- Part of a stamping die: it guides one edge of a moving steel strip sideways while it feeds. Other sprung lifters, whose tops rise to 12 mm above the die face, carry the strip.
- Datum: the die face. The lifter's axis is 200 mm from the strip's centre line.
- Strip: 390 mm wide, 0.8 mm thick, with 1 mm of side play each way. Its underside runs 12 mm above the face and must come down level with it.
- Die plate: 25 mm thick, bore 16 mm. Behind it is a 20 mm plate with a 21 mm hole, in which a stop may move.
- A 13 mm spring pushes from below with 10 to 21 N.
- A plate from above pushes it down through an 18 mm pocket. The pocket's floor stops 13 mm above the die face.
- New strip ends must thread in easily.
- 40 strokes a minute, oiled each shift.
- 340 a year.

The strip rubs in this piece at every feed, so it is O1, turned, hardened to 56 HRC and ground on its running diameter.

The body is 15.9 mm, free in the 16 mm bore. A groove 3 mm high leaves an 8 mm neck. The neck's side is 196 mm from the strip's centre line, which gives the 1 mm of play. The groove's floor lies 11 mm above the die face when raised, 1 mm under the strip, so the strip rests on other supports and is only guided here. Both lips have 1 mm chamfers to lead a new end in.

The head above the groove is 11 mm high and reaches 25 mm above the face. The pocket's floor pushes it down to 13 mm. That is 12 mm of travel, and the strip then lies flat inside the groove.

A collar 19 mm in diameter and 5 mm high stops under the die plate and sets the raised height.

The model, in OpenSCAD:

```openscad
// Guide lifter, raised. z = 0 is the die plate's underside, 25 mm below the die face.

$fn = 96;

LIFTER_PLAY = 0.1;
LIFT = 12;
EDGE = 1;
DIE_T = 25;
COLLAR = 3;
COLLAR_H = 5;
LIFTER_D = 16;
LIFTER_NECK = 8;
LIFTER_HEAD = 11;
GROOVE_H = 3;
GROOVE_UNDER = 1;
GROOVE_LEAD = 1;
BLOCK_H = DIE_T + LIFT;
EPS = 0.01;

// Profiles are lists of [diameter, z].
module profile_2d(profile) {
    polygon([for (p = profile) [p[0] / 2, p[1]]]);
}

// The end of a profile: a collar that stands on z.
function collar(d, z = 0) =
    [[d + COLLAR, z + COLLAR_H], [d + COLLAR, z], [0, z]];

// The start of a profile: an end face at z with its lead-in.
function nose(d, z, lead = EDGE, taper = EDGE) =
    [[0, z], [d - 2 * taper, z], [d, z - lead]];

GROOVE_Z = BLOCK_H - GROOVE_UNDER;
BODY_D = LIFTER_D - LIFTER_PLAY;
LIFTER = concat(
    nose(BODY_D, GROOVE_Z + GROOVE_H + LIFTER_HEAD),
    [[BODY_D, 0]],
    collar(LIFTER_D, -COLLAR_H)
);

// The strip's edge runs in this groove, with a lead-in on both rims.
module groove_2d() {
    lead = GROOVE_LEAD + EPS;
    profile_2d([
        [LIFTER_NECK, GROOVE_Z],
        [BODY_D - 2 * GROOVE_LEAD, GROOVE_Z],
        [BODY_D + 2 * EPS, GROOVE_Z - lead],
        [BODY_D + 2 * EPS, GROOVE_Z + GROOVE_H + lead],
        [BODY_D - 2 * GROOVE_LEAD, GROOVE_Z + GROOVE_H],
        [LIFTER_NECK, GROOVE_Z + GROOVE_H]
    ]);
}

module lifter() {
    rotate_extrude()
        difference() {
            profile_2d(LIFTER);
            groove_2d();
        }
}

lifter();
```
